This is the turning body of a hand-held spinner toy. It carries four ball bearings, each 22 mm in outside diameter and 7 mm wide with 0.3 mm edge chamfers. Take the spin axis and the body's mid-plane as datum. One bearing sits on the axis and is the pivot; the other three are only weights, centred 26 mm out and 120 degrees apart. All four are centred on the mid-plane and must lie flush with the body's faces.

A still finger disc, 21.5 mm across, sits on the axis 0.6 mm beyond each face of the pivot bearing. A finger flicks and stops the body at its rim.

Keep within a 90 mm swept circle and 15 g. Each weight must stay in under a brief 90 N push along the axis, either way, up to 40 °C. The complete toy weighs 58 g and is dropped from 0.8 m. We need 500,000 a year, cheaply.

Four bearings must stay put in a light, cheap body, so I mould it in ABS, with plain press fits to seat them and swaged edges to keep them in. A plain bore spreads a drop's blow round the wall, where ribs would take it on a few lines.

Each seat is 21.87 mm at its neck and opens at 0.6 degrees to both faces. The average grip of 0.09 mm should hold about 220 N when new at 20 °C. At 40 °C the ABS outgrows the steel by 0.03 mm, which leaves about 150 N, and creep may halve that. Seats also vary by 0.07 mm each way: the loosest hold only about 50 N at 20 °C and nothing at 40 °C. Press fits alone therefore miss the 90 N, and a tighter seat would overstress the wall. So once the bearings are in, hot ring tools push the edge of every seat over their 0.3 mm chamfers on both faces. The plastic comes from a shallow groove that the tool leaves round each bearing, so the faces stay flush. To get out, a bearing must shear off an edge 0.3 mm high and 69 mm round, about 21 mm². There 90 N makes 4.3 N/mm², against the 20 or so that ABS bears at 40 °C, so the edge holds even where the press fit has let go. The loosest mouldings still need testing at 40 °C before production. The program builds the body as moulded, ready for swaging. On the outside of a lobe the wall round the seat is 4.1 mm at mid-height. The lobes are 30 mm across, so the body sweeps 82 mm.

The body is 7 mm thick to match the bearings. It parts at mid-height, with 1 degree of draft on the rim and 3 mm radii for the fingers. Six pockets from below thin the lumps between seats and waists. The seats have no lead-ins: the bearings' own chamfers guide them in from the underside, and the swaging needs the full edge.

CAD program (CadQuery, mm):

```python
"""Body. Origin in the middle; the parting line lies at z = 0."""

import math
import cadquery as cq

BEARING_D = 22
BEARING_W = 7
DRAFT = 1  # degrees
FIT_DRAFT = 0.6  # degrees, on the walls of the seats
ROOT_R = 0.5  # in inside corners
LOBES = 3
FIRST_LOBE = -90  # degrees from +x
ARM = 26  # from the axis to a weight's centre
LOBE_D = 30
WAIST_R = 11
BODY_T = BEARING_W
RIM_R = 3
SEAM_STEP = 0.1  # below the parting line the rim stands this much proud
SEAT_GRIP = 0.13  # on the diameter, where a seat is narrowest
SEAT_D = BEARING_D - SEAT_GRIP  # a plain press fit for a 608 outer ring
SEAT_NECK_Z = 0.5  # above the parting line, so that the body stays on the core
WALL = 2.2  # left round the pockets that core out the thick webs from below
RIM_WALL = RIM_R + 0.1  # keeps them off the rounded rim
POCKET_R = 0.8  # in their corners
HALF_PITCH = 180 / LOBES
WAIST_AT = ARM * math.cos(math.radians(HALF_PITCH)) + math.sqrt(
    (LOBE_D / 2 + WAIST_R) ** 2 - (ARM * math.sin(math.radians(HALF_PITCH))) ** 2
)


def polar(radius, degrees):
    return radius * math.cos(math.radians(degrees)), radius * math.sin(math.radians(degrees))


WEIGHT_PLACES = [polar(ARM, FIRST_LOBE + 2 * HALF_PITCH * i) for i in range(LOBES)]
WAIST_PLACES = [polar(WAIST_AT, FIRST_LOBE + HALF_PITCH * (2 * i + 1)) for i in range(LOBES)]
SEAT_PLACES = [(0, 0), *WEIGHT_PLACES]


def ring(weight_r, waist_r):
    """Arcs (x, y, radius) about weights and waists in turn, counterclockwise."""
    arcs = []
    for weight, waist in zip(WEIGHT_PLACES, WAIST_PLACES):
        arcs += [(*weight, weight_r), (*waist, waist_r)]
    return arcs


def drafted(arcs, height):
    """A solid on z = 0 that narrows upward, bounded by tangent arcs (x, y, radius).

    The arcs run counterclockwise; a negative radius makes a hollow.
    """
    inset = height * math.tan(math.radians(DRAFT))
    solid = cq.Workplane("XY").polyline([(x, y) for x, y, _ in arcs]).close().extrude(height)
    bulges, hollows = [], []
    for i, (x, y, r) in enumerate(arcs):
        last, following = arcs[i - 1], arcs[(i + 1) % len(arcs)]
        start = math.degrees(math.atan2(last[1] - y, last[0] - x))
        end = math.degrees(math.atan2(following[1] - y, following[0] - x))
        outside = (end - start) % 360
        if r > 0:
            cone = cq.Solid.makeCone(r, r - inset, height, angleDegrees=outside)
            bulges.append(cone.moved(cq.Location((x, y, 0), (0, 0, 1), start)))
        else:
            cone = cq.Solid.makeCone(-r, inset - r, height)
            hollows.append(cone.moved(cq.Location((x, y, 0), (0, 0, 1), start + outside / 2)))
    for hollow in hollows:
        solid = solid.cut(hollow)
    for bulge in bulges:
        solid = solid.union(bulge)
    return solid


def corner(a, b):
    """The arc that rounds a pocket's corner between the hollows a and b."""
    (ax, ay, ar), (bx, by, br) = a, b
    span = math.hypot(bx - ax, by - ay)
    ux, uy = (bx - ax) / span, (by - ay) / span
    to_a, to_b = POCKET_R - ar, POCKET_R - br
    along = (span**2 + to_a**2 - to_b**2) / (2 * span)
    off = math.sqrt(to_a**2 - along**2)
    return ax + along * ux - off * uy, ay + along * uy + off * ux, POCKET_R


# One piece, drafted upward and downward from the parting line
upper = drafted(ring(LOBE_D / 2 - SEAM_STEP, -(WAIST_R + SEAM_STEP)), BODY_T / 2)
lower = drafted(ring(LOBE_D / 2, -WAIST_R), BODY_T / 2).mirror("XY")
body = upper.union(lower)
body = body.faces("<Z or >Z").edges().fillet(RIM_R)

# Six pockets in the underside, between seats and waists
seat_wall = SEAT_D / 2 + WALL
walls = ring(-seat_wall, -(WAIST_R + RIM_WALL))
for a, b in zip(walls, walls[1:] + walls[:1]):
    hub = (0, 0, -seat_wall)
    pocket = drafted([hub, corner(hub, a), a, corner(a, b), b, corner(b, hub)], BODY_T - WALL)
    pocket = pocket.faces(">Z").edges().fillet(ROOT_R)
    body = body.cut(pocket.translate((0, 0, -BODY_T / 2)))

# Four through seats, which widen toward both faces; their edges stay whole,
# to be hot-swaged over the bearings' chamfers once those are in
widening = math.tan(math.radians(FIT_DRAFT))
top_r = SEAT_D / 2 + (BODY_T / 2 - SEAT_NECK_Z) * widening
mouth_r = SEAT_D / 2 + (BODY_T / 2 + SEAT_NECK_Z) * widening
seat = (
    cq.Workplane("XZ")
    .polyline(
        [
            (0, -BODY_T / 2),
            (mouth_r, -BODY_T / 2),
            (SEAT_D / 2, SEAT_NECK_Z),
            (top_r, BODY_T / 2),
            (0, BODY_T / 2),
        ]
    )
    .close()
    .revolve(360, (0, 0), (0, 1))
)
for x, y in SEAT_PLACES:
    body = body.cut(seat.translate((x, y, 0)))

result = body
```
